The underside of a drone's right front wing needs a cover from the fuselage's flank to the tip cap, 1,645 mm out from the centre line. Chord and depth below the chord plane are 458 and 30 mm at 300 mm out, 248 and 15 at 700, and 218 and 13 at 1,042. An elevator hinges along a 467 mm line that starts 492 mm out. Its servo sits inside the wing and is changed from below, through a flush cover of 61.6 × 41.6 mm. The servo's arm hangs out through a slot in this cover, 5 mm wide. The cover's centre is 121 mm along the hinge line from its inner end and 46 mm ahead of it, square to the line. Seven ribs, a block at the root, another under the boom and upright webs are glued to the cover's inside, and divide the wing into bays. Spars carry the flight loads; the air load is about 1.1 kPa. Rain and stones thrown up by rotors reach it. Yearly need: 60.

Stones and rain come from below and the air load is small, so I want a tough sheet and not a stiff one. Polycarbonate, 1.2 mm thick, is formed over a tool, then routed and painted. The shallow shape has no undercut, because the skin ends at the wing's leading and trailing edges.

The servo needs an opening. It is 63 × 43 mm with 3 mm corners, turned to lie along the hinge line, and leaves 0.7 mm round the cover. The cover can then lie in the opening, within a few tenths of flush. But water still gets in, as spray through the arm's slot and round the cover, and as damp air that condenses inside. Without drains, this water would stand against the ribs. So there is a 6 mm hole in each bay, at the lowest point as the aircraft stands, just clear of the glue, and on both sides of a web that divides the bay. That makes 16 holes. Nothing else is cut, so that the sheet isn't weakened.

Along the elevator, the skin is cut back to a line 10 mm ahead of the hinge. This gives the moving surface a fixed lip to turn under.

CAD program (CadQuery, mm):

```python
"""Right front lower skin."""

import math
import cadquery as cq

WING_WALL = 1.2
SEAM = 1.2  # gap where a skin ends against another
DRAFT = math.tan(math.radians(1.5))
RIM = 0.09  # half the glue line between two skins
WAIST = 500  # height of the widest line: hull below, hatch and deck above
FULL = 2.7  # how square the body's section is below the waist
BODY_ROWS = [(30, 87, 28, 91), (60, 106, 46, 106), (100, 126, 69, 123), (150, 143, 92, 139), (300, 171, 143, 169), (500, 189, 182, 189), (750, 199, 202, 198), (1000, 201, 201, 198),
             (1300, 196, 185, 190), (1600, 179, 156, 169), (1900, 152, 125, 143), (2200, 129, 104, 122), (2400, 115, 95, 111), (2600, 98, 87, 100)]
THICKEST = 0.35  # of the chord
TRAILING = 1.1  # half the thickness of a trailing edge
# the front wing: x, leading edge, trailing edge and thickness
FRONT_ROWS = ((100, 128, 985, 146), (200, 153, 820, 112), (300, 161, 619, 79), (400, 153, 464, 54), (520, 133, 396, 43), (700, 90, 338, 39), (1042, 8, 226, 35), (1400, -77, 108, 30), (1710, -151, 8, 26))
ABOVE, HEIGHT, INCIDENCE, DIHEDRAL = 0.62, 490, 4.75, -3.5
FULLNESS = 2.3  # of the wing's lower surface
TIP_AT = 1645
# the elevator's hinge line, its servo's share of that line, and the gap at its ends
INNER, OUTER, SERVO, END_GAP = (492, 365), (934, 215), 0.305, 3.5
LIP = 10
SERVO_AHEAD = 55
SERVO_HALF = 7.5
SERVO_BAY = (-50, 8, -10, 28)  # x and y of the pocket, about the servo's arm
DRAIN_D, DRAIN_OFF = 6, 7  # a drain's diameter, and how far its middle keeps from ribs, blocks and web
# the front wing's bays, from the fuselage to the tip cap's plug: x from and to
BAYS = ((184, 232), (236, 338.5), (341.5, 436.5), (439.5, 485), (488, 758.5), (761.5, 938), (941, 1026), (1066, 1248.5), (1251.5, 1578.5), (1581.5, 1627))
WEB_LINE = ((440, 243.3), (1025.5, 93.5), (1066.5, 83), (1578, -54.4))  # x and y of the upright web that divides the middle bays


def along(rows, at):
    """The columns of rows at a value of the first, on curves that never overshoot."""
    k = min(max(sum(r[0] <= at for r in rows) - 1, 0), len(rows) - 2)
    step = rows[k + 1][0] - rows[k][0]
    t = (at - rows[k][0]) / step

    def slope(j, i):
        spans = [(rows[m + 1][0] - rows[m][0], rows[m + 1][i] - rows[m][i]) for m in (max(j - 1, 0), min(j, len(rows) - 2))]
        (h0, p), (h1, q) = [(h, rise / h) for h, rise in spans]
        return 3 * (h0 + h1) / ((h0 + 2 * h1) / p + (2 * h0 + h1) / q) if p * q > 0 else 0

    return [(1 + 2 * t) * (1 - t) ** 2 * rows[k][i] + t * (1 - t) ** 2 * step * slope(k, i) + t * t * (3 - 2 * t) * rows[k + 1][i] + t * t * (t - 1) * step * slope(k + 1, i) for i in range(1, len(rows[0]))]


def aerofoil(u, high, full):
    """Height over the chord plane at u of the chord."""
    if u < THICKEST:
        return high * (1 - (1 - max(u, 0) / THICKEST) ** full) ** (1 / full)
    s = (u - THICKEST) / (1 - THICKEST)
    return TRAILING + (high - TRAILING) * (1 - 1.5 * s * s + 0.5 * s ** 3)


def wing_z(x, y, inset=0):
    """z of the lower surface in the wing's frame, moved in by inset."""
    def high(x, y):
        le, te, thick = along(FRONT_ROWS, x)
        return aerofoil((y - le) / (te - le), thick * (1 - ABOVE), FULLNESS)

    if not inset:
        return -high(x, y)
    downhill = complex(high(x - 0.05, y) - high(x + 0.05, y), high(x, y - 0.05) - high(x, y + 0.05))
    rim = [(inset * math.sin(a) * downhill / (abs(downhill) or 1), inset * math.cos(a)) for a in steps(0, 1.5, 10)]
    return -min(high(x + way.real, y + way.imag) - drop for way, drop in rim)


def in_body(x, y, z, margin):
    """Whether a point lies in the hull, which counts as upright above the waist."""
    half, _, below = along(BODY_ROWS, y)
    rise = WAIST - min(z, WAIST)
    return (abs(x) / (half - DRAFT * rise + margin)) ** FULL + (rise / (below + margin)) ** FULL < 1


def crossing(is_past, low, high):
    """Where is_past turns true between low and high."""
    for _ in range(24):
        low, high = (low, (low + high) / 2) if is_past((low + high) / 2) else ((low + high) / 2, high)
    return high


def steps(first, last, count):
    return [first + (last - first) * k / count for k in range(count + 1)]


def stations(rows, count=30):
    """Places for a loft's sections, closer where the rows change fast."""
    fine = [(at, *(1.5 * size for size in along(rows, at))) for at in steps(rows[0][0], rows[-1][0], 1200)]
    run = [0]
    for a, b in zip(fine, fine[1:]):
        run.append(run[-1] + math.dist(a, b))
    spots = [(min(sum(r <= s for r in run), len(run) - 1), s) for s in steps(0, run[-1], count)]
    return [fine[k][0] - (fine[k][0] - fine[k - 1][0]) * (run[k] - s) / (run[k] - run[k - 1]) for k, s in spots]


# The frame of the left wing: x along the span, y aft, z off the chord plane.
WING_PLACE = cq.Location((0, 0, HEIGHT)) * cq.Location((0, 0, 0), (1, 0, 0), -INCIDENCE) * cq.Location((0, 0, 0), (0, 1, 0), -DIHEDRAL)


def spot(place, *point):
    return (place * cq.Location(point)).toTuple()[0]


def curve(points):
    return cq.Edge.makeSpline([cq.Vector(*p) for p in points], parameters=list(range(len(points))))


def line(start, end):
    return cq.Edge.makeLine(cq.Vector(*start), cq.Vector(*end))


def wing_run(x, inset=0):
    """Points of the wing's surface at x, from the leading to the trailing edge."""
    (le, te, _), before, after = (along(FRONT_ROWS, x + dx) for dx in (0, -0.5, 0.5))
    last = crossing(lambda y: -wing_z(x, y, inset) < RIM, (le + te) / 2, te) if inset else te + 2  # the trailing edge is trimmed afterwards
    first = le + inset * math.hypot(1, after[0] - before[0])
    chord_shares = [(1 - math.cos(s * math.pi / 2)) ** (FULLNESS / 2) for s in steps(0, 1, 14)]
    ys = [first + u * (last - first) for u in chord_shares]
    return [(x, first, -RIM), *((x, y, wing_z(x, y, inset)) for y in ys[1:-1]), (x, last, -RIM if inset else wing_z(x, last))]


def wing_section(x):
    outside, inside = wing_run(x), wing_run(x, WING_WALL)[::-1]
    corner = (*outside[-1][:2], -RIM)
    return cq.Wire.assembleEdges([curve(outside), line(outside[-1], corner), line(corner, inside[0]), curve(inside), line(inside[-1], outside[0])])


def wing_shell():
    """The whole lower skin of the wing, before it is trimmed."""
    return cq.Workplane(obj=cq.Solid.makeLoft([wing_section(x) for x in stations(FRONT_ROWS, 48)]))


def hinge_y(x, aft):
    """y at x of a line that runs so far aft of the hinge line."""
    (x0, y0), (x1, y1) = INNER, OUTER
    return y0 + ((x - x0) * (y1 - y0) + aft * math.dist(INNER, OUTER)) / (x1 - x0)


def root_run():
    """In plan, the line along which the skin ends against the fuselage."""
    first = FRONT_ROWS[0][0]

    def at(u):
        def plan(x):
            le, te, _ = along(FRONT_ROWS, x)
            return x, le + u * (te - le)

        def buried(x):
            points = [spot(WING_PLACE, *plan(x), wing_z(*plan(x), inset) if u else 0) for inset in (0, WING_WALL)]
            return any(in_body(*p, SEAM) for p in points)  # the hatch lifts out between the wings

        return plan(crossing(lambda x: not buried(x), first, first + 200))

    run = [at(u) for u in (0.015, 0.06, 0.13, 0.22, 0.33, 0.45, 0.58, 0.72, 0.86, 1)]
    (x0, y0), (x1, y1) = run[0], at(0)
    return [(max(x0, x1), min(y0, y1) - 14), *run]


def trailing_run(first, last):
    return [(x, along(FRONT_ROWS, x)[1]) for x in steps(first, last, max(round(abs(last - first) / 22), 3))]


def drains():
    """x and y of the lowest point of each bay as the aircraft stands, on both sides of a web that divides it."""
    lowest = []
    for first, last in BAYS:
        points = [(x, y) for x in steps(first + DRAIN_OFF, last - DRAIN_OFF, 4) for y in steps(*along(FRONT_ROWS, x)[:2], 100)]
        for way in (1, -1) if WEB_LINE[0][0] < (first + last) / 2 < WEB_LINE[-1][0] else (0,):
            own = [(x, y) for x, y in points if way * (y - along(WEB_LINE, x)[0]) >= DRAIN_OFF * abs(way)]
            lowest.append(min(own, key=lambda p: spot(WING_PLACE, *p, wing_z(*p))[2]))
    return lowest


def servo_bay():
    """The opening for the elevator's servo, which lies on the lower skin."""
    x0, x1, y0, y1 = SERVO_BAY
    angle = math.degrees(math.atan2(OUTER[1] - INNER[1], OUTER[0] - INNER[0]))
    hinge_place = cq.Location((*INNER, 0)) * cq.Location((0, 0, 0), (0, 0, 1), angle)
    x, y = SERVO * math.dist(INNER, OUTER), -SERVO_AHEAD
    fore, aft = (wing_z(*spot(hinge_place, x, y + dy, 0)[:2]) for dy in (y0, y1))
    tilt = math.degrees(math.atan((aft - fore) / (y1 - y0)))
    servo_place = cq.Location((x, y, 0)) * cq.Location((0, 0, 0), (1, 0, 0), tilt)
    centre = spot(hinge_place * servo_place, (x0 + x1) / 2, (y0 + y1) / 2, -SERVO_HALF)
    return (
        cq.Workplane()
        .box(x1 - x0 + 5, y1 - y0 + 5, 400)
        .edges("|Z")
        .fillet(3)
        .rotate((0, 0, 0), (0, 0, 1), angle)
        .translate((centre[0], centre[1], 0))
    )


def skin_plan():
    """What the router leaves of the skin, seen from above."""
    tip = TIP_AT + 5
    ahead = min(row[1] for row in FRONT_ROWS) - 20
    root = root_run()
    x0, x1 = INNER[0] - END_GAP, OUTER[0] + END_GAP
    inboard, outboard = trailing_run(root[-1][0], x0), trailing_run(x1, tip)
    plan = (
        cq.Workplane(origin=(0, 0, -150))
        .spline(root, parameters=list(range(len(root))))
        .spline(inboard, parameters=list(range(len(inboard))))
        .lineTo(x0, hinge_y(x0, -LIP))
        .lineTo(x1, hinge_y(x1, -LIP))
        .lineTo(*outboard[0])
        .spline(outboard, parameters=list(range(len(outboard))))
        .lineTo(tip, ahead)
        .lineTo(root[0][0], ahead)
        .close()
        .extrude(300)
    )
    holes = cq.Workplane(origin=(0, 0, -200)).pushPoints(drains()).circle(DRAIN_D / 2).extrude(400)
    return plan.cut(servo_bay()).cut(holes)


def make_left_front_lower_skin():
    span = cq.Workplane().box(TIP_AT, 8000, 8000, centered=(False, True, True))
    return wing_shell().intersect(skin_plan()).intersect(span)


result = make_left_front_lower_skin().mirror("YZ")
```
